The lower hull of a pool-floor vacuum takes in water and dirt from below, keeps the dirt, drains when lifted, and hangs from two latches with up to 30 N each; 60,000 are needed a year, for chlorinated water. With x = y = 0 on the hull's upright main axis, z = 0 on the floor and the front at −y, it meets cover and 2 mm filter flange at z = 58.5, on corners (±59, −135), (±133, −62), (±133, 32), (±60, 157.5). Its other neighbours are latch hooks 36 mm long round y = −16, swinging about x = ±128.5, z = 66.5 and gripping 11.5 mm lower; two wheels Ø40 × 14 at (±68, −117.5, 20) with Ø9 stubs, 39 over the ends; a tail fork turning ±12° on a Ø7 pin at (0, 129), under a roof at z = 45.5; a steel bar 190 × 25 × 15 at y = −42, kept dry by an ABS lid welded onto its pocket's rim; a silicone inlet flap, clamped by a plastic bar with three 2.9 mm tapping screws; and a silicone drain flap under the drain, with 180 micron stainless mesh bonded over the drain's inside to hold the dirt back.

So many neighbours on one hull, at this volume, call for a single injection moulding in ABS with 3.5 mm walls. The core forms the inside; mouth and wheel arches draw downward, and two slides form the wheel bearings. The inside of the front wall leans 0.6°, so that the hollow widens upward and lets the core go; parallel to the outside, which widens downward, it would catch the core by about 0.13 mm. The lean thickens this wall from 3.5 mm at the top to 3.8 mm at its foot.

- The belly runs 12 mm above the floor. A duct 137 × 17 mm rises to z = 34, where the inlet flap lies on it.
- Two baffles keep dirt from washing back to the mouth; a 6 mm gap in each lets water run to the drain, a grille of twelve 6 × 14 mm slots.
- Wheel stubs snap up through 8.7 mm throats into Ø9.3 bearings, so they need no pins.
- The bar's pocket has 0.7 mm of play a side for rolling tolerance.
- Each latch gets a catch 34 mm long with a sloping lead-in, and notches behind its crest.
- Three dimples and a curved slot set and limit the tail fork.

The part in FreeCAD (millimetres):

```python
"""Base."""

import math
import FreeCAD as App
import Part
from FreeCAD import Vector

DRAFT = 1
END_PLAY = 0.15  # at each end of a moulded pivot
PILOT = 2.3
BOSS = 7
WALL = 3.5
WALL_R, RIB_R = WALL / 2, WALL / 4  # in the inside corners of walls, and at the roots of ribs
SEAM = 58.5
HALF_WIDTH, FRONT, REAR = 133, -135, 157.5
HULL = [(59, FRONT, 10), (HALF_WIDTH, -62, 5), (HALF_WIDTH, 32, 5), (60, REAR, 18)]
RECESS_X, RECESS_Y, RECESS_LENGTH = 125, -16, 75
PIVOT_X = 128.5
PIVOT_Z = 66.5
BAND_Z, BELLY_Z, BASE_LEAN, BOW_X, BILGE_R = 39, 12, 4, 86, 3
REVEAL = 0.4, 1.3  # the step under the seam, across and down
BELLY = [(-88, BAND_Z, 8), (-57, BELLY_Z, 6), (40, BELLY_Z, 6), (65, BAND_Z, 8)]  # (y, z, radius)
CHINE = [(98, 10, 0), (118, 28, 14), (136, 53, 0)]  # (x, z, radius)
HEEL, HEEL_Z = [(54, 100, 10), (54, REAR - 1.8, 10)], 17
WHEEL_D = 40
AXLE_D = 9
AXLE_THROAT = 8.7
WHEEL_X, WHEEL_Y, TAIL_WHEEL_Y = 68, -117.5, 129
FORK_GAP, FORK_CHEEK, FORK_NOSE, FORK_SWEEP, FORK_FOOT, FORK_TOP, FORK_BLEND = 24, 3.8, -132.3, 8, 13, 40, 2.5
WELL_R, WELL_ROOF, WELL_WINDOW = 23, 45.5, 29
KINGPIN_D, KINGPIN_TOP, STEER, DETENT_R = 7, 54, 12, 17
MOUTH, MOUTH_Y, MOUTH_TOP = (136, 16), -13, 34
FLAP_SCREW_Y = 3.5
FLAP_SCREW_PITCH = 56
FLAP_T = 1.5
FLAP_HOLE = 5.5
BAR_Z = MOUTH_TOP + 0.8 * FLAP_T  # the bar squeezes the flap by a fifth
BALLAST, BALLAST_Y, BALLAST_PLAY = (190, 25, 15), -42, 0.7  # toward the pair of wheels, so that the pump's jet, which drives the cleaner, can't heel the hull when it points sideways
POCKET_TOP = 33
POCKET_WALL = 2.4
BAFFLE_Y, BAFFLE_END, BAFFLE_TOP, BAFFLE_GAP = (-69, 52), (106, 98), 58, 6
DRAIN_Y = 26
DRAIN_SLOT = (6, 14)
DRAIN_SLOTS = 12
DRAIN_PITCH = 8.5
STUD_D, STUD_Y, STUD_PITCH, STUDS = 3.6, 11.5, 28, 4  # the drain flap's
CATCH, CATCH_LENGTH = [(1.2, -11.8), (3.9, -10.95), (5, -10.05)], 36  # from the latch's pivot: its underside, its crest and the lead-in
PIP = (2.95, -11.57)
PIP_Y = 10
PIP_LENGTH = 3
REBATE = 1.7, 2
ANY = -math.inf, math.inf


def tan(degrees):
    return math.tan(math.radians(degrees))


def polar(radius, degrees, about=(0, 0)):
    return about[0] + radius * math.cos(math.radians(degrees)), about[1] + radius * math.sin(math.radians(degrees))


def both(half):
    """A whole plan, or a list of places, from its half at +x."""
    return [*half, *((-p[0], *p[1:]) for p in reversed(half) if p[0])]


def oblong(length, width, radius=0, at=(0, 0)):
    return [(at[0] + i * length / 2, at[1] + j * width / 2, radius) for i, j in ((1, -1), (1, 1), (-1, 1), (-1, -1))]


def inset(plan, by):
    """The plan with its sides moved inward; by is one distance, or one for the side that ends at each corner."""
    by = by if isinstance(by, list) else [by] * len(plan)
    out = []
    for k, (x, y, radius) in enumerate(plan):
        before, after, p, q = plan[k - 1], plan[(k + 1) % len(plan)], by[k], by[(k + 1) % len(plan)]
        a, b = Vector(before[1] - y, x - before[0]).normalize(), Vector(y - after[1], after[0] - x).normalize()
        turn = a.x * b.y - a.y * b.x
        shift = ((p * b.y - q * a.y) / turn, (q * a.x - p * b.x) / turn) if abs(turn) > 1e-6 else (p * a.x, p * a.y)
        out.append((x + shift[0], y + shift[1], radius and max(radius - math.copysign(min(p, q, key=abs), turn * (p + q)), 0.6)))
    return out


def sketch(plan, origin=Vector(0, 0, 0), u=Vector(1, 0, 0), v=Vector(0, 1, 0)):
    """A closed wire from corners (u, v) or (u, v, radius)."""
    points, runs = [origin + u * p[0] + v * p[1] for p in plan], []
    for k, corner in enumerate(points):
        radius = plan[k][2] if len(plan[k]) > 2 else 0
        if not radius:
            runs.append([corner])
            continue
        a, b = (points[k - 1] - corner).normalize(), (points[(k + 1) % len(points)] - corner).normalize()
        half = a.getAngle(b) / 2
        reach = radius / math.tan(half)
        runs.append([corner + a * reach, corner + (a + b).normalize() * (radius / math.sin(half) - radius), corner + b * reach])
    edges = []
    for run, following in zip(runs, runs[1:] + runs[:1]):
        if len(run) > 1:
            edges.append(Part.Arc(*run).toShape())
        edges.append(Part.LineSegment(run[-1], following[0]).toShape())
    return Part.Wire(edges)


def level(z):
    return Vector(0, 0, z)


def drafted(plan, z0, z1, draft=DRAFT):
    """The plan at z0, drawn to z1 and narrowing on the way."""
    by = [abs(z1 - z0) * tan(d) for d in draft] if isinstance(draft, list) else abs(z1 - z0) * tan(draft)
    return Part.makeLoft([sketch(plan, level(z0)), sketch(inset(plan, by), level(z1))], True, True)


def pegs(places, d, z0, z1, draft=DRAFT):
    """Round bosses, pins or holes: d across at z0, narrowing toward z1."""
    height, way = abs(z1 - z0), Vector(0, 0, 1 if z1 > z0 else -1)
    if draft:
        return [Part.makeCone(d / 2, d / 2 - height * tan(draft), height, Vector(p[0], p[1], z0), way) for p in places]
    return [Part.makeCylinder(d / 2, height, Vector(p[0], p[1], z0), way) for p in places]


def turned(profile, at=(0, 0)):
    """A profile of (radius, z) revolved about an upright axis."""
    foot = Vector(at[0], at[1], 0)
    return Part.Face(sketch(profile, foot, Vector(0, 1, 0), Vector(0, 0, 1))).revolve(foot, Vector(0, 0, 1), 360)


def across(profile, x0, x1):
    """A profile of (y, z) extruded from x0 to x1."""
    return Part.Face(sketch(profile, Vector(x0, 0, 0), Vector(0, 1, 0), Vector(0, 0, 1))).extrude(Vector(x1 - x0, 0, 0))


def along(profile, y0, y1):
    """A profile of (x, z) extruded from y0 to y1."""
    return Part.Face(sketch(profile, Vector(0, y0, 0), Vector(1, 0, 0), Vector(0, 0, 1))).extrude(Vector(0, y1 - y0, 0))


def ribs(lines, thickness, z0, z1):
    """Straight ribs between pairs of points: thickness at z0, thinner toward z1."""
    out = []
    for a, b in lines:
        side = Vector(a[1] - b[1], b[0] - a[0]).normalize() * (thickness / 2)
        out.append(drafted([(p[0] + s * side.x, p[1] + s * side.y, 0) for p, s in ((a, -1), (b, -1), (b, 1), (a, 1))], z0, z1, 0.6))
    return out


def slab(profile, x0, x1, z, draft):
    """A profile of (y, z) from x0 to x1 at the height z, thinning upward by the draft (downward if negative)."""
    plan = [(p[0], p[1] - z, *p[2:]) for p in profile]
    return Part.makeLoft([sketch(plan, Vector(x, 0, z), Vector(0, 1, 0), Vector(-s * tan(draft), 0, 1).normalize())
                          for x, s in ((x0, -1), (x1, 1))], True, True)


def arc_slot(about, radius, start, sweep, width, z0, z1):
    """A curved slot or lug with round ends."""
    def at(r, degrees, ahead=0):
        return Vector(*polar(r, degrees, polar(ahead, degrees + 90, about)), z0)

    near, far, middle, end = radius - width / 2, radius + width / 2, start + sweep / 2, start + sweep
    arcs = [
        Part.Arc(at(far, start), at(far, middle), at(far, end)),
        Part.Arc(at(far, end), at(radius, end, width / 2), at(near, end)),
        Part.Arc(at(near, end), at(near, middle), at(near, start)),
        Part.Arc(at(near, start), at(radius, start, -width / 2), at(far, start)),
    ]
    return Part.Face(Part.Wire([arc.toShape() for arc in arcs])).extrude(Vector(0, 0, z1 - z0))


def row(pitch, count, y):
    return [((k - (count - 1) / 2) * pitch, y) for k in range(count)]


def flap_screws(y):
    return row(FLAP_SCREW_PITCH, 3, y)


def middles(part):
    """The part's edges, each with the point halfway along it."""
    return [(e, e.valueAt(e.getParameterByLength(e.Length / 2))) for e in part.Edges if not e.Degenerated]


def corners(part, x=ANY, y=ANY, z=ANY, way=-1):
    """The sharp inside edges (way 1: the outside ones) whose middles lie between these limits, at either side of x = 0."""
    found = []
    for edge, middle in middles(part):
        if all(low - 0.01 < v < high + 0.01 for v, (low, high) in zip((abs(middle.x), middle.y, middle.z), (x, y, z))):
            normals = [face.normalAt(*face.Surface.parameter(middle)) for face in part.ancestorsOfType(edge, Part.Face)]
            if len(normals) > 1 and normals[0].cross(normals[1]).Length > 0.4:
                # Square to the bisector there is material beside an inside edge, and air beside an outside one.
                if part.isInside(middle + (normals[0] - normals[1]) * 0.02, 1e-6, False) == (way < 0):
                    found.append(edge)
    return found


DRAIN_STUDS = row(STUD_PITCH, STUDS, STUD_Y)


def recess(t, rows):
    """The hollows for the two latches, grown by t."""
    return [Part.makeLoft([sketch(inset(oblong(60, RECESS_LENGTH + more, r, (side * (x + 30), RECESS_Y)), -t), level(z)) for x, z, more, r in rows], True, True)
            for side in (1, -1)]


def rim():
    """The outline of the seam, with the latches' recesses."""
    a, b = RECESS_Y - RECESS_LENGTH / 2, RECESS_Y + RECESS_LENGTH / 2
    return both([*HULL[:2], (HALF_WIDTH, a, 0), (RECESS_X, a, 3), (RECESS_X, b, 3), (HALF_WIDTH, b, 0), *HULL[2:]])


def diagonal(x):
    """Where the hull's front diagonal passes x."""
    return FRONT + (x - HULL[0][0]) * (HULL[1][1] - FRONT) / (HALF_WIDTH - HULL[0][0])


def wheel_arch(x, t):
    half, top = FORK_GAP / 2 + t, WHEEL_D + 2.5 + t
    return slab([(WHEEL_Y - 22, 5), (WHEEL_Y + 24 + t, 5), (WHEEL_Y + 21 + t, top - 8), (WHEEL_Y + 8, top, 15), (WHEEL_Y - 6, top, 10), (WHEEL_Y - 13, top - 5.5), (WHEEL_Y - 22, top - 5.5)], x - half, x + half, FORK_TOP, 0.6)


def wheel_well(t):
    return [
        turned([(0, 10), (WELL_R + t + 0.6, 10), (WELL_R + t, WELL_ROOF + t, WALL_R + t), (0, WELL_ROOF + t)], (0, TAIL_WHEEL_Y)),
        drafted(oblong(WELL_WINDOW + 2 * t + 1, 40, 0, (0, TAIL_WHEEL_Y + 25)), 10, WELL_ROOF - 1 + t),
    ]


def tub(t):
    """The base's body, t under the skin: a band all round, a belly with the mouth, and a heel for the tail wheel."""
    top = SEAM + bool(t)
    body = drafted(inset(both([(BOW_X - 5, diagonal(BOW_X - 5), 0), *HULL[1:]]), [0, *[t + 0.1] * 7]), top, BELLY_Z - 2, [0, *[BASE_LEAN] * 7])
    body = body.common(across(inset([(-150, BAND_Z, 0), *BELLY, (175, BAND_Z, 0), (175, 70, 0), (-150, 70, 0)], t), -140, 140))
    body = body.common(along(inset(both([*CHINE, (CHINE[-1][0] + 5, 70, 0)]), t), -150, 175))
    if t in (0, WALL):
        body = body.makeFillet(WALL_R if t else BILGE_R, [e for e, m in middles(body) if m.z < SEAM - 3 and m.y > diagonal(BOW_X - 6)])
    # Its outside widens downward and its hollow upward, for the mould's steel draws upward from both.
    bow = drafted(inset(both([HULL[0], (BOW_X, diagonal(BOW_X), 0), (BOW_X, -100, 0)]), [t, t, t, 0, t, t]), top, BAND_Z + t, 0.6 if t else -0.6)
    if t == WALL:
        bow = bow.makeFillet(WALL_R, corners(bow, y=(FRONT, WHEEL_Y + 5), z=(BAND_Z, BAND_Z + t), way=1))
    body = body.fuse(bow).removeSplitter()
    body = body.cut(recess(t, [(RECESS_X + 0.1, SEAM + 2, -0.15, 3), (RECESS_X - 2, CHINE[1][1] - 3, 2.2, 3)]))
    heel = drafted(inset(both(HEEL), t), BAND_Z + 2 + t, HEEL_Z + t, [25, 7, 14, 7])
    heel = heel.makeFillet(max(4 - t * 0.9, WALL_R), [e for e, m in middles(heel) if m.z < HEEL_Z + t + 0.01])
    body = body.fuse(heel).removeSplitter()
    if not t:
        return body.makeFillet(WALL_R, corners(body, y=(HEEL[0][1], REAR), z=(BAND_Z, BAND_Z)))
    return body.cut(wheel_well(t) + [wheel_arch(x, t) for x in (-WHEEL_X, WHEEL_X)])


def axle_slot(y, x0, x1):
    """A bearing for a wheel's stub, which snaps in from below through a throat."""
    return [
        Part.makeCylinder(AXLE_D / 2 + 0.15, x1 - x0, Vector(x1, y, WHEEL_D / 2), Vector(-1, 0, 0)),
        across([(y + u, z) for u, z in both([(AXLE_D / 2 + 2, 8), (AXLE_THROAT / 2, WHEEL_D / 2 - 3), (AXLE_THROAT / 2, WHEEL_D / 2)])], x0, x1),
    ]


def pocket_plan(grow, y=0):
    """The room for the ballast, with play for the bar's rolling tolerance."""
    return oblong(*(side + 2 * (BALLAST_PLAY + grow) for side in BALLAST[:2]), max(grow, 0), (0, y))


outer, root = FORK_GAP / 2 + FORK_CHEEK, BELLY[1][0] + 2
base = tub(0)
for side in (1, -1):
    x = side * WHEEL_X
    # Its nose is swept back toward the outside.
    plans = [[(x + u, y + side * u * tan(FORK_SWEEP) * (y < root), 0) for u, y in ((half, nose), (half, root), (-half, root), (-half, nose))]
             for half, nose in ((outer - 0.3, FORK_NOSE + 2), (outer, FORK_NOSE), (outer - 2.5, FORK_NOSE + 6))]
    fork = Part.makeLoft([sketch(plan, level(z)) for plan, z in zip(plans, (FORK_FOOT, FORK_TOP, FORK_TOP + 5.8))], True, True).removeSplitter()
    fork = fork.makeFillet(8, [e for e, m in middles(fork) if m.z < FORK_FOOT + 0.01 and m.y < FORK_NOSE + 3])
    fork = fork.makeFillet(3, [e for e, m in middles(fork) if m.y < root - 1])
    # The gap between its cheeks runs into the belly with a radius.
    roof = [(y, z + 0.05, r) for y, z, r in ((root + 3, BELLY_Z, 0), BELLY[1], BELLY[0], (WHEEL_Y, BAND_Z, 0))]
    gap = slab([(WHEEL_Y, 5), (root + 3, 5), *roof], x - FORK_GAP / 2, x + FORK_GAP / 2, FORK_TOP, 0.6)
    gap = gap.makeFillet(WALL_R, corners(gap, y=(WHEEL_Y + 1, root + 2), z=(BELLY_Z, FORK_TOP), way=1))
    fork = fork.cut(gap)
    # The blend from its inner cheek into the bow
    inner = WHEEL_X - outer + 0.1
    blend = along(oblong(FORK_BLEND + 1, FORK_BLEND + 1, 0, (side * (inner - FORK_BLEND / 2 + 0.5), BAND_Z - FORK_BLEND / 2 + 0.5)), FORK_NOSE + 1, root)
    blend = blend.cut(Part.makeCylinder(FORK_BLEND, -2 * FRONT, Vector(side * (inner - FORK_BLEND), FRONT, BAND_Z - FORK_BLEND + 0.05), Vector(0, 1, 0)))
    base = base.fuse([fork, blend]).removeSplitter()
    base = base.cut([wheel_arch(x, 0), *axle_slot(WHEEL_Y, x - outer - 1, x + outer + 1)])
base = base.cut(wheel_well(0))
base = base.cut(tub(WALL))
reveal = drafted(inset(rim(), -2), SEAM - REVEAL[1], SEAM + 1, 0)
base = base.cut(reveal.cut(drafted(inset(rim(), REVEAL[0]), SEAM - REVEAL[1], SEAM + 1)))

# Everything from here on lies inside or underneath
floor = BELLY_Z + WALL - 1
inside = []
# The catches for the latches
for side in (1, -1):
    catch = [(RECESS_X - 1.3, SEAM - 3.8), *((PIVOT_X + x, PIVOT_Z + z) for x, z in CATCH), (PIVOT_X + CATCH[-1][0], SEAM), (RECESS_X - 1.3, SEAM)]
    inside.append(along([(side * x, z) for x, z in catch], RECESS_Y - CATCH_LENGTH / 2 + 1, RECESS_Y + CATCH_LENGTH / 2 - 1))
# The mouth's duct, the rib under the flap's bar, and the pocket for the ballast
inside.append(drafted(oblong(MOUTH[0] + 6, MOUTH[1] + 6, 5, (0, MOUTH_Y)), floor, MOUTH_TOP))
inside += ribs([((-MOUTH[0] / 2, FLAP_SCREW_Y), (MOUTH[0] / 2, FLAP_SCREW_Y))], 2.2, floor, MOUTH_TOP)
inside.append(drafted(pocket_plan(POCKET_WALL, BALLAST_Y), floor, POCKET_TOP, 0.6))
# Ribs on the floor, and two baffles that keep the debris from washing back to the mouth; a gap in each lets the water run to the drain
inside += ribs([((x, 70), (x, 101)) for x in (-75, -45, -15, 15, 45, 75)] + [((x, -128), (x, -93)) for x in (-40, -14, 14, 40)], 2.2, BAND_Z + WALL - 1, BAND_Z + 13)
walls = ribs([((s * 88, y), (s * 118, y)) for s in (1, -1) for y in (-8, 13, 34)], 2.3, floor, BAND_Z)
for y, end in zip(BAFFLE_Y, BAFFLE_END):
    for s in (1, -1):
        walls.append(drafted(oblong(end - BAFFLE_GAP / 2, 2.6, 1.1, (s * (end + BAFFLE_GAP / 2) / 2, y)), floor, BAFFLE_TOP, 0.6))
hollow = tub(WALL - 1)
inside += [wall.common(hollow) for wall in walls]
inside += pegs([(0, TAIL_WHEEL_Y)], KINGPIN_D + 5, WELL_ROOF + 1, KINGPIN_TOP - END_PLAY)
base = base.fuse(inside).removeSplitter()

# Radii at the roots of pocket, duct, baffles and ribs
belly, band = BELLY_Z + WALL, BAND_Z + WALL
base = base.makeFillet(RIB_R, corners(base, (0, MOUTH[0] / 2), (BELLY[1][0] - 2, STUD_Y), (belly, belly + 2)))
for y in BAFFLE_Y:
    base = base.makeFillet(RIB_R, corners(base, (0, BAFFLE_GAP), (y - 2, y + 2), (belly, BAND_Z)))
for x, y in (((0, 45), (FRONT, BELLY[0][0])), ((10, 80), (BELLY[3][0], HEEL[0][1] + 1.5))):
    base = base.makeFillet(RIB_R, corners(base, x, y, (band, band)))
base = base.makeFillet(RIB_R, corners(base, (BOW_X, RECESS_X - 6), (MOUTH_Y, BELLY[2][0]), (belly, BAND_Z)))
pocket = drafted(pocket_plan(0, BALLAST_Y), belly, POCKET_TOP + 1, -0.6)
pocket = pocket.makeFillet(RIB_R, corners(pocket, z=(belly, POCKET_TOP), way=1))
base = base.cut(pocket)
# Bosses with collars, on which the flap's bar is screwed down
bosses = pegs(flap_screws(FLAP_SCREW_Y), BOSS + 1, floor, MOUTH_TOP)
bosses += pegs(flap_screws(FLAP_SCREW_Y), FLAP_HOLE - 0.3, MOUTH_TOP, BAR_Z)
base = base.fuse(bosses).removeSplitter()

cuts = [
    drafted(inset(rim(), REBATE[0]), SEAM - REBATE[1], SEAM + 1, 0),
    drafted(oblong(MOUTH[0] + 1.4, MOUTH[1] + 1.4, 3, (0, MOUTH_Y)), BELLY_Z, MOUTH_TOP + 1),
    Part.makeLoft([sketch(oblong(MOUTH[0] + 1 + k, MOUTH[1] + 1 + k, 3 + k / 2, (0, MOUTH_Y)), level(BELLY_Z + 2 - k / 2)) for k in (0, 4.4)], True, True),
]
cuts += pegs(flap_screws(FLAP_SCREW_Y), PILOT, BAR_Z, BAR_Z - 8.2, 0.5)
cuts += pegs(flap_screws(FLAP_SCREW_Y), BOSS - 2.6, BELLY_Z, BAR_Z - 10.5)
# The drain's grille, and holes for the studs of its flap
for at in row(DRAIN_PITCH, DRAIN_SLOTS, DRAIN_Y):
    cuts.append(drafted(oblong(*DRAIN_SLOT, 1, at), BELLY_Z + WALL, BELLY_Z))
cuts += pegs(DRAIN_STUDS, STUD_D, BELLY_Z + WALL, BELLY_Z, 0)
# Notches for the latches' pips, level with the catch's crest
notch = [(CATCH[0][0], CATCH[0][1] - 0.2), (PIP[0] - 1, CATCH[1][1]), CATCH[1], (CATCH[1][0], CATCH[0][1] - 0.2)]
for side in (1, -1):
    for y in (RECESS_Y - PIP_Y, RECESS_Y + PIP_Y):
        cuts.append(along([(side * (PIVOT_X + x), PIVOT_Z + z) for x, z in notch], y - PIP_LENGTH / 2 - 0.8, y + PIP_LENGTH / 2 + 0.8))
cuts += pegs([(0, TAIL_WHEEL_Y)], KINGPIN_D + 0.4, WELL_ROOF - 1, KINGPIN_TOP, 0.5)
# Three steering positions
cuts += pegs([polar(DETENT_R, a - 90, (0, TAIL_WHEEL_Y)) for a in (-STEER, 0, STEER)], 2.7, WELL_ROOF, WELL_ROOF + 0.7, 45)
cuts.append(arc_slot((0, TAIL_WHEEL_Y), DETENT_R, 90 - STEER, 2 * STEER, 3.3, WELL_ROOF, WELL_ROOF + 1.7))

result = base.cut(cuts).removeSplitter()
Part.show(result)
```
